A diamond dressing disc runs at 6,000 rpm on a 22 mm arbor and needs a clamping piece on its free side. Take the disc's outer face as zero. The arbor ends 1 mm below it, with an M8 thread 17 mm deep in its centre. The disc's hub is flat out to 70 mm diameter, and its back rests on a 30 mm shoulder of the arbor. An M8 × 20 cap screw with a 13 mm head is tightened to 8 kN. A fixed guard begins 12 mm above the face and has a 16 mm hole for the screw's head. The motor gives at most 1.2 N m, and oil is sprayed on the disc. Friction may be taken as 0.15. We build 40 a year.

The piece must bridge the 22 mm bore and press on the disc, never on the arbor; the 1 mm gap below it sees to that. I turn it from C45 bar, so it is round and balanced about its own axis. But its 9 mm bore lets it sit 0.5 mm off the arbor's axis, and its 45 g then pull with 9 N at 6,000 rpm. So, with the guard off and the screw just snug, it must be tapped true until its rim runs within 0.1 mm, which leaves less than 1 N; then the screw is tightened.

An outside diameter of 36 mm gives a 6.5 mm wide seat round the bore, inside the broken edge. The washer can pass torque to the arbor only through the screw, so I count on the shoulder behind the disc: at 8 kN it holds about 8,000 · 0.15 · 0.013 m = 16 N m, far above the motor's 1.2.

The thickness is 6 mm. Round the screw's head the shear is 8,000/(π · 13 · 6) = 33 MPa. Bending weighs more: the head presses at a mean radius of 5.75 mm and the disc bears from 11 mm outward, which gives about 6 · 8,000 · 5.25/(2π · 6² · 4.5 · ln(18/4.5)) = 180 MPa at the washer's bore, where C45 yields at some 300. Half of the 12 mm up to the guard stays free. The screw still reaches 13 mm into the arbor, more than one and a half diameters. The bore is 9 mm for M8, and edges are broken by 0.5 mm so that no burr lifts the disc.

The model, in build123d:

```python
"""Roll washer.

Its axis is z. The disc's outer face, the brief's zero, lies at z = -40; the washer stands out from it toward -z, as far as -46.
"""

import math
from build123d import *

CLEARANCE = {4: 4.5, 5: 5.5, 6: 6.6, 8: 9, 10: 11, 12: 13.5, 16: 17.5}
DRESSER_HEAD_U, ROLL_AHEAD = -245, 5  # the spindle's place in the machine; the washer's shape does not depend on it
ROLL_AT = (DRESSER_HEAD_U + ROLL_AHEAD, -30)


def outline(corners):
    """A face from its corners; a third number rounds that corner."""
    with BuildSketch(mode=Mode.PRIVATE) as shape:
        area = sum(a[0] * b[1] - a[1] * b[0] for a, b in zip(corners, [*corners[1:], corners[0]]))
        Polygon(*[tuple(c[:2]) for c in corners[::1 if area > 0 else -1]], align=None)
        for c in corners:
            if len(c) > 2 and c[2]:
                fillet(shape.vertices().sort_by_distance((c[0], c[1], 0))[0], c[2])
    return shape.sketch


def turned(profile, mode=Mode.ADD):
    """A section of (radius, z) turned about z."""
    revolve(Plane.XZ * outline(profile), Axis.Z, mode=mode)


def broken(corners, edge, root=0):
    """A section with its outer corners chamfered and its inner ones rounded to root; those on the axis stay."""
    corners = [c for c, last in zip(corners, [corners[-1], *corners]) if c != last]
    turn, result = sum(a[0] * b[1] - a[1] * b[0] for a, b in zip(corners, [*corners[1:], corners[0]])), []
    for last, c, following in zip([corners[-1], *corners], corners, [*corners[1:], corners[0]]):
        legs = [Vector(*other[:2]) - Vector(*c[:2]) for other in (last, following)]
        short, outer = min(leg.length for leg in legs), legs[1].normalized().cross(legs[0].normalized()).Z * math.copysign(1, turn) * bool(c[0] and len(c) == 2)
        if edge and outer > 0.9:
            result += [tuple(Vector(*c) + leg.normalized() * min(edge, 0.4 * short))[:2] for leg in legs]
        else:
            result.append((*c, root) if outer < -0.9 and short > 2 * root else c)
    return result


def shoulders(start, steps):
    """The outside of a shaft along z from start: each step is (diameter, the z at which it ends), and perhaps the radius there."""
    ends = [start, *(step[1] for step in steps)]
    return [corner for low, (d, *end) in zip(ends, steps) for corner in ((d / 2, low), (d / 2, *end))]


def stepped(start, steps, bore=0, edge=0, root=0):
    turned(broken([(bore / 2, start), *shoulders(start, steps), (bore / 2, steps[-1][1])], edge, root))


with BuildPart() as washer:
    stepped(ROLL_AT[1] - 16, [(36, ROLL_AT[1] - 10)], CLEARANCE[8], 0.5)

result = washer.part
```
